- The two front legs of a 52 kg spraying drone splay outward by 8°. This part joins them, so that a hard landing doesn't spread them.
- Measured from the drone's centre plane, the legs' axes are at ±178.6 mm at this height. The legs are tubes of 24 mm.
- A clamp on each leg has a round socket of 18 mm, pointing inward and ending 130 mm from the centre plane.
- One M4 bolt crosses each socket at ±140.6 mm, square to the plane of the two legs.
- Worst load: 800 N along the part, in pull or push, from a 2 g landing with sideways scraping.
- Stubble, mud, chemicals and hosing.
- 20,000 are needed a year.

The sockets ask for a round 18 mm bar, and the load runs along it. A straight tube does this with the least work: it is sawn to length and drilled across twice.

The wall is 1.5 mm. The bolt's bearing is what loads it most: 800 N / (2 × 4 × 1.5) = 67 MPa, well within 6061-T6. The section at the hole bears only about 12 MPa.

The length of 328 mm puts each end about 34 mm deep into its clamp, yet leaves it clear of the leg. A longer bar would touch the splayed tubes before the clamps close. The holes are 4.5 mm for M4 bolts, which take up small errors in the legs' spacing. Paint keeps off the chemicals.

CAD program (CadQuery, mm):

```python
"""Front crossbar."""

import math
import cadquery as cq

CLEAR = {3: 3.4, 4: 4.5, 5: 5.5, 6: 6.6, 8: 9}
BEAM_X = 144
BEAM_W = 22
BEAM_OUT = BEAM_X + BEAM_W / 2
SPLAY = 8
TAB_THICK = 6
BAR_D, BAR_WALL, BAR_DROP, BAR_HALF = 18, 1.5, 148, 164
TEE_BOLT = -38

SIDES = (1, -1)
TAB_X = BEAM_OUT + TAB_THICK / 2
TEE_X = TAB_X + BAR_DROP * math.sin(math.radians(SPLAY))

bar = (
    cq.Workplane("XZ")
    .center(0, 0)
    .moveTo(0, (BAR_D - BAR_WALL) / 2)
    .rect(2 * BAR_HALF, BAR_WALL)
    .revolve(360, (0, 0), (1, 0))
)

crossbar_holes = (
    cq.Workplane("XZ")
    .pushPoints([(s * (TEE_X + TEE_BOLT), 0) for s in SIDES])
    .circle(CLEAR[4] / 2)
    .extrude(BAR_D, both=True)
)

result = bar.cut(crossbar_holes)
```
